This is the head of a small construction robot. It sits on a neck ball, turns all round by hand and pulls off without tools.

All sizes are from the ball's centre. The ball is 17 mm across, but has flats 6 mm to the front and rear and another 5.8 mm above. Its 8 × 12 mm neck leaves from below. On each side an eye beam lies with its inner face 12 mm out. A stud on that face, 4.05 mm across and 2.2 mm long, points inward 0.8 mm below the centre and has to carry the beam. When straight, the eyes' rims stand 12.6 mm ahead.

Each eye weighs about 7 g with its beam. Someone will pick up the whole figure by the head, a pull of 1.4 N. The grip has to last for months, at up to 50 °C in a car, and through many rebuilds. Give it a friendly face on top, and a hole for a 4 mm stud at the nose and the nape. We make 150 a year and can't pay for moulds.

The difficulty is a ball with two flats that must be gripped at every angle. A plain hoop would also have to stretch by 0.73 mm on a 7.8 mm radius, about 9%, which is too much for the plastic.

So the socket has four curved leaves, tapered from 1.5 to 0.9 mm, each with a pip 18° below the ball's equator. The round part of the ball spans 96° on each side there. With pips 90° apart, two opposite ones always draw the ball up into its seat. I estimate at least 4 N to pull the head off, to be tested. The ceiling clears the ball's tip by 0.2 mm.

The cap is 24 mm across, to meet the eye beams' faces, and 13 mm high. A 0.6 mm slit runs through both side holes, and each stud springs it open by 0.2 mm.

It's printed in PETG, which needs no mould and resists heat better than PLA. The skirt lies on the bed, so the leaves bend along the layers. The smiley is a 0.4 mm recess. Its mouth bows away from the eyes, with its ends 5.5 mm behind the centre, its middle 8.1 mm behind and its dimples 5 mm behind. Bowed toward the eyes, with its middle only 2.9 mm behind, it would frown.

The part in FreeCAD (millimetres):

```python
"""Head. A cap that snaps over the neck ball and turns on it; the nose is toward +x."""

import FreeCAD as App
import Part
from FreeCAD import Vector
from math import asin, cos, degrees, radians, sin

THICK = 12  # every block, front to back
HALF = THICK / 2
HOLE_D = 4
HOLE_DEPTH = 2.4
PRESS = 0.05  # a stud over a plain hole, on the diameter
STUD_D = HOLE_D + PRESS
LEAD_IN = 0.3  # on studs and in holes
BALL_R = 8.5
TIP = 5.8  # ball centre to its tip flat
SLIT_W = 0.7
ROUND_R = 12
RIM_HOLES = 4
HEAD_TOP, HEAD_SKIRT = 7, 6  # above and below the neck ball's centre
HEAD_EDGE = 0.6
HEAD_HOLES_AT = -0.8
NOSE_LEAD_IN = 0.7
CEILING = TIP + 0.2  # clear of the neck ball's tip
SEAT_PLAY = 0.15  # the ball's way into the head, on the radius
LEAF_TAPER, LEAF_GAP = 0.6, 0.5  # a curved leaf spring between each two rim holes, tapered for even stress
HEAD_LEAF_T = 1.5
HEAD_LEAF_TOP = 1.6
RUN_OUT, RUN_OUT_ARC = 0.9, 12  # depth and degrees of the relief over a leaf's root
LEAF_ROOT, LEAF_END, PIP_AT = 16, 75, 64  # degrees round from a rim hole
PIP_R, PIP_BELOW = 1.5, 18  # the leaf's pip, and its degrees behind the ball's equator
PIP_PRELOAD = 0.25  # 3 to 4 N a pip; snapping bends the leaf by 0.73, to 26 MPa at most; 4 N or more to pull the head off
SPLIT_W, SPLIT_TOP = 0.6, 3.8  # the slit through the head's side holes
SPLIT_END_L, SPLIT_END_W, SPLIT_END_R = 3, 2.8, 1  # its end: upright sides spread the pull across the layers
EYE_GRIP = 0.2  # an eye beam's stud springs that slit open by this much
SMILE_DEPTH, SMILE_W = 0.4, 1.2
SMILE_AT, SMILE_R = 5.5, 2.6  # the mouth's ends lie this far behind the centre, and it bows on away from the eyes
DIMPLE_AT, DIMPLE_D = (-5, 3), 1.8
DASH_AT, DASH_LENGTH, DASH_ANGLE = (5.8, 2), 3.2, 20

ORIGIN = Vector(0, 0, 0)
Z_AXIS = Vector(0, 0, 1)


def turned(points, arc=360):
    """The (x, z) outline, turned about the z axis from the xz plane."""
    corners = [Vector(x, 0, z) for x, z in points]
    face = Part.Face(Part.makePolygon(corners + corners[:1]))
    return face.revolve(ORIGIN, Z_AXIS, arc)


def stud_hole(d=HOLE_D, lead_in=LEAD_IN):
    """The room of a stud's hole under z = 0, with its lead-in running out past the face."""
    r = d / 2
    return turned([(0, -HOLE_DEPTH), (r, -HOLE_DEPTH), (r, -lead_in), (r + 2 * lead_in, lead_in), (0, lead_in)])


def split_hole(grip):
    """Two halves of a stud's hole, on springy walls, that stand closer across y than the stud lets them."""
    hole = stud_hole(STUD_D, LEAD_IN + grip / 2)
    return hole.translated(Vector(0, grip / 2, 0)).common(hole.translated(Vector(0, -grip / 2, 0)))


def around(start=0):
    return [start + i * 360 / RIM_HOLES for i in range(RIM_HOLES)]


def rim_holes(z=0):
    # x along the rim, y up, z outward
    outward = App.Placement(Vector(ROUND_R, 0, 0), App.Rotation(Vector(1, 1, 1), 120))
    return [App.Placement(Vector(0, 0, z), App.Rotation(Z_AXIS, angle)) * outward for angle in around()]


def polar(r, angle, z=0):
    return Vector(r * cos(radians(angle)), r * sin(radians(angle)), z)


def with_leaves(block, top, root_t):
    """A round seat, open toward -z, with four tapered leaves. However the ball is turned, the pips of two opposite ones lie
    behind its equator and draw it up into the seat; the other two stand over its flats and take over as it turns."""
    way = BALL_R + SEAT_PLAY
    tip_t = root_t - LEAF_TAPER
    wall, eaves, run_out = way + root_t + LEAF_GAP, top + LEAF_GAP, way + RUN_OUT
    pip = BALL_R + PIP_R - PIP_PRELOAD
    span = LEAF_END - LEAF_ROOT
    tip = span - degrees(SLIT_W / way)

    # over the leaf, with a roof at 45 degrees to print
    over = turned([(HALF, top), (wall, top), (wall, eaves), (wall - CEILING + eaves, CEILING), (HALF, CEILING)], span)
    # on over its root, so that no corner lies on its stretched face
    relief = turned([(HALF, top), (run_out, top), (HALF, top + run_out - HALF)], RUN_OUT_ARC)
    relief = relief.rotated(ORIGIN, Z_AXIS, -RUN_OUT_ARC)
    # behind the leaf and round its tip
    root_in, root_out = polar(way + root_t, 0, eaves), polar(wall, 0, eaves)
    tip_in, end_out = polar(way + tip_t, tip, eaves), polar(wall, span, eaves)
    edges = [Part.Arc(root_in, polar(way + (root_t + tip_t) / 2, tip / 2, eaves), tip_in).toShape()]
    edges += Part.makePolygon([tip_in, polar(HALF, tip, eaves), polar(HALF, span, eaves), end_out]).Edges
    edges.append(Part.Arc(end_out, polar(wall, span / 2, eaves), root_out).toShape())
    edges.append(Part.Arc(root_out, Vector(wall - LEAF_GAP / 2, -LEAF_GAP / 2, eaves), root_in).toShape())
    behind = Part.Face(Part.Wire(edges)).extrude(Vector(0, 0, -THICK))
    gap = over.fuse([relief, behind]).removeSplitter()

    seat = turned([(0, -THICK), (way, -THICK), (way, LEAF_GAP), (HALF, LEAF_GAP + way - HALF), (0, LEAF_GAP)])
    ball = Part.makeSphere(PIP_R, Vector(pip * cos(radians(PIP_BELOW)), 0, -pip * sin(radians(PIP_BELOW))))
    part = block.cut(seat).removeSplitter()
    part = part.fuse([ball.rotated(ORIGIN, Z_AXIS, angle) for angle in around(PIP_AT)]).removeSplitter()
    return part.cut([gap.rotated(ORIGIN, Z_AXIS, angle) for angle in around(LEAF_ROOT)]).removeSplitter()


cap = Part.makeCylinder(ROUND_R, HEAD_SKIRT + HEAD_TOP, Vector(0, 0, -HEAD_SKIRT))
cap = cap.makeChamfer(HEAD_EDGE, [e for e in cap.Edges if isinstance(e.Curve, Part.Circle)])
cap = cap.cut(Part.makeSphere(BALL_R, ORIGIN, Z_AXIS, -90, degrees(asin(CEILING / BALL_R)), 360))

part = with_leaves(cap, HEAD_LEAF_TOP, HEAD_LEAF_T)

# nose and nape
hole = stud_hole(lead_in=NOSE_LEAD_IN)
part = part.cut([hole.transformed(place.toMatrix()) for place in rim_holes(HEAD_HOLES_AT)[::2]])

# for the eye beams
hole = split_hole(EYE_GRIP)
quarter = App.Placement(ORIGIN, App.Rotation(Z_AXIS, 90))
part = part.cut([hole.transformed((place * quarter).toMatrix()) for place in rim_holes(HEAD_HOLES_AT)[1::2]])

# a slit through both, on which the crown springs
length = 4 * ROUND_R
slit = Part.makeBox(SPLIT_W, length, THICK, Vector(-SPLIT_W / 2, -length / 2, SPLIT_TOP - THICK))
slit_end = Part.makeBox(
    SPLIT_END_L, length, SPLIT_END_W, Vector(-SPLIT_END_L / 2, -length / 2, SPLIT_TOP - SPLIT_END_W / 2)
)
slit_end = slit_end.makeFillet(SPLIT_END_R, [e for e in slit_end.Edges if abs(e.Length - length) < 1e-6])
part = part.cut(slit.fuse(slit_end).removeSplitter()).removeSplitter()

# the smiley
floor = HEAD_TOP - SMILE_DEPTH
up = Vector(0, 0, SMILE_DEPTH)
w = SMILE_W / 2
outer, inner = SMILE_R + w, SMILE_R - w
mouth = Part.Wire([
    Part.Arc(Vector(0, outer, 0), Vector(-outer, 0, 0), Vector(0, -outer, 0)).toShape(),
    Part.Arc(Vector(0, -outer, 0), Vector(w, -SMILE_R, 0), Vector(0, -inner, 0)).toShape(),
    Part.Arc(Vector(0, -inner, 0), Vector(-inner, 0, 0), Vector(0, inner, 0)).toShape(),
    Part.Arc(Vector(0, inner, 0), Vector(w, SMILE_R, 0), Vector(0, outer, 0)).toShape(),
])
smiley = [Part.Face(mouth).extrude(up).translated(Vector(-SMILE_AT, 0, floor))]

s = DASH_LENGTH / 2 - w
dash = Part.Wire([
    Part.LineSegment(Vector(-s, -w, 0), Vector(s, -w, 0)).toShape(),
    Part.Arc(Vector(s, -w, 0), Vector(s + w, 0, 0), Vector(s, w, 0)).toShape(),
    Part.LineSegment(Vector(s, w, 0), Vector(-s, w, 0)).toShape(),
    Part.Arc(Vector(-s, w, 0), Vector(-s - w, 0, 0), Vector(-s, -w, 0)).toShape(),
])
dash = Part.Face(dash).extrude(up)
for side in (1, -1):
    smiley.append(Part.makeCylinder(DIMPLE_D / 2, SMILE_DEPTH, Vector(DIMPLE_AT[0], side * DIMPLE_AT[1], floor)))
    turned_dash = dash.rotated(ORIGIN, Z_AXIS, side * DASH_ANGLE)
    smiley.append(turned_dash.translated(Vector(DASH_AT[0], side * DASH_AT[1], floor)))
part = part.cut(smiley[0].fuse(smiley[1:]).removeSplitter())

result = part.removeSplitter()
Part.show(result)
```
